Background: each digit of an air-driven therapy glove has a stopcock that a helper turns with two fingers. The body and the silicone seal are settled; this is the part that turns.

Heights are from the air port's axis:
- the body's bore is 6 mm just above a 5.5 mm lip and 6.24 mm at the rim, 6.7 mm up. The lip ends 4.3 mm below, and the bore is wider and open from there to 6 mm below;
- ports of up to 2 mm on opposite sides;
- two rim notches, each 126° wide and 2.3 mm deep, in a 9.6 mm barrel. Seen from above, each runs from 18° clockwise of a port to 108° anticlockwise of it;
- the seal is a sleeve with 3.7 mm bore, 6.6 mm outside, 5.2 mm long, with two 3 mm side holes. It must turn with the part;
- quarter turn, stopped at both ends;
- stopcocks stand side by side at 15 mm, across the open handle's line;
- on the four finger stopcocks the open handle reaches over a cover, which starts 5 mm from the plug's axis and whose top is 7.5 mm up;
- goes in with one push and stays;
- 150,000 a year.

Polyethylene slides easily and gives enough to snap in. A 5.8 mm ridge passes the 5.5 mm lip; the lower end is cored out so that it can squeeze. The shaft runs free, with about 0.12 mm all round, and leaves sealing to the sleeve on its 3.8 mm waist. The ends of the 1.8 mm cross hole stand out as 3 mm spouts in the sleeve's holes and take it round.

Two lugs 36° wide in the 126° notches give the 90° turn.

The handle is 21 mm long, for a good grip, and 3.6 mm wide. Its underside, 8 mm up, clears the cover by 0.5 mm. When shut it clears an open neighbour's 8.4 mm hub by 0.3 mm. Two shut neighbours can't both reach 90°, but at 75° they lie 15 x sin 15° = 3.9 mm apart, just enough. The port is already closed from 50°, so I keep the long handle.

The mould parts under the handle; two slides form the waist and spouts.

The model, in CadQuery:

```python
"""Valve plug."""

import math
import cadquery as cq

DRAFT = 1
BARREL_D, BARREL_TOP, BARREL_BOTTOM, PLUG_D = 9.6, 6.7, -6, 6  # from the pipe's axis
PLUG_TAPER = 0.12  # on the radius, from the lip up
PLUG_PLAY = 0.25
WAIST_D = 3.8
WAIST_TOP = 4
SPOUT_D, SPOUT_BORE = 3, 1.8  # the ends of the cross hole stand in the sleeve's holes and take it round
LIP_TOP, LIP_BOTTOM, LIP_D, LIP_CATCH = -3.1, -4.3, 5.5, 0.15  # keeps the plug in, on which the air has no end thrust
HUB_D, HUB_TOP, HANDLE_L, HANDLE_W, HANDLE_T, HANDLE_BLEND = 8.4, 11.8, 21, 3.6, 3.8, 3
LUGS_AT = (-90, 90)
LUG_ANGLE = 36
LUG_H = 2.2


def sector(radius, start, end, z):
    """A sector on the plane z, between two angles from +x."""
    first, middle, last = (
        (radius * math.cos(math.radians(a)), radius * math.sin(math.radians(a)))
        for a in (start, (start + end) / 2, end)
    )
    return cq.Workplane("XY", origin=(0, 0, z)).moveTo(*first).threePointArc(middle, last).lineTo(0, 0).close()


def handle_outline(z, draft):
    """The handle's outline on the plane z, drawn in by the draft."""
    hub, wing, wing_end = HUB_D / 2 - draft, HANDLE_W / 2 - draft, (HANDLE_L - HANDLE_W) / 2
    # the wings blend into the hub
    reach = HUB_D / 2 + HANDLE_BLEND
    blend_x = HANDLE_W / 2 + HANDLE_BLEND
    blend_y = math.sqrt(reach**2 - blend_x**2)
    x, y = blend_x * hub / reach, blend_y * hub / reach
    return (
        cq.Workplane("XY", origin=(0, 0, z))
        .moveTo(x, -y)
        .threePointArc((hub, 0), (x, y))
        .tangentArcPoint((wing, blend_y), relative=False)
        .lineTo(wing, wing_end)
        .threePointArc((0, wing_end + wing), (-wing, wing_end))
        .lineTo(-wing, blend_y)
        .tangentArcPoint((-x, y), relative=False)
        .threePointArc((-hub, 0), (-x, -y))
        .tangentArcPoint((-wing, -blend_y), relative=False)
        .lineTo(-wing, -wing_end)
        .threePointArc((0, -wing_end - wing), (wing, -wing_end))
        .lineTo(wing, -blend_y)
        .tangentArcPoint((x, -y), relative=False)
        .close()
    )


PLUG_END = BARREL_BOTTOM + 0.1

lugs = [sector(BARREL_D / 2 - 0.05, at - LUG_ANGLE / 2, at + LUG_ANGLE / 2, BARREL_TOP - LUG_H) for at in LUGS_AT]
r, groove, hub_z, handle_z = (PLUG_D - PLUG_PLAY) / 2, (LIP_D - PLUG_PLAY) / 2, BARREL_TOP + 0.05, HUB_TOP - HANDLE_T
spouts = (
    cq.Workplane("XZ")
    .circle(SPOUT_D / 2)
    .extrude(PLUG_D / 2, both=True)
    .intersect(cq.Workplane("XY").circle(groove).extrude(PLUG_D / 2, both=True))
)

handle = [
    handle_outline(z, draft).val()
    for z, draft in ((handle_z, 0), (HUB_TOP, HANDLE_T * math.tan(math.radians(2 * DRAFT))))
]
plug = cq.Workplane(obj=cq.Solid.makeLoft(handle, True)).faces(">Z").edges().fillet(0.5)
body = (
    cq.Workplane("XZ")
    .polyline([
        (0, PLUG_END),
        (groove - 0.1, PLUG_END),
        (LIP_D / 2 + LIP_CATCH, LIP_BOTTOM - 0.55),
        (LIP_D / 2 + LIP_CATCH, LIP_BOTTOM - 0.15),
        (groove, LIP_BOTTOM - 0.15),
        (groove, LIP_TOP - 0.3),
        (WAIST_D / 2, LIP_TOP - 0.2),
        (WAIST_D / 2, WAIST_TOP - 0.1),
        (r + PLUG_TAPER - 0.03, WAIST_TOP),
        (r + PLUG_TAPER, hub_z),
        (HUB_D / 2 - 0.08, hub_z),
        (HUB_D / 2 - 0.05, handle_z),
        (0, handle_z),
    ])
    .close()
    .revolve(360, (0, 0, 0), (0, 1, 0))
)
plug = plug.union(body).union(spouts)

lug_rise = handle_z - BARREL_TOP + LUG_H
for lug in lugs:
    foot = lug.val()
    top = foot.offset2D(lug_rise * math.tan(math.radians(0.6 * DRAFT)), "intersection")[0]
    top = top.moved(cq.Location(cq.Vector(0, 0, lug_rise)))
    plug = plug.union(cq.Workplane(obj=cq.Solid.makeLoft([foot, top])))

# cored from both ends
upper_core = (
    cq.Workplane("XZ")
    .polyline([
        (0, 2),
        (0.9, 2),
        (1, WAIST_TOP + 0.6),
        (1.8, WAIST_TOP + 1.4),
        (1.9, hub_z + 1),
        (2.5, hub_z + 2),
        (2.6, HUB_TOP + 1),
        (0, HUB_TOP + 1),
    ])
    .close()
    .revolve(360, (0, 0, 0), (0, 1, 0))
)
lower_core = (
    cq.Workplane("XZ")
    .polyline([(0, PLUG_END), (1.75, PLUG_END), (1.7, LIP_BOTTOM), (1, LIP_TOP - 0.5), (0.9, -2), (0, -2)])
    .close()
    .revolve(360, (0, 0, 0), (0, 1, 0))
)
cross_hole = cq.Workplane("XZ").circle(SPOUT_BORE / 2).extrude(PLUG_D, both=True)

result = plug.cut(upper_core).cut(lower_core).cut(cross_hole)
```
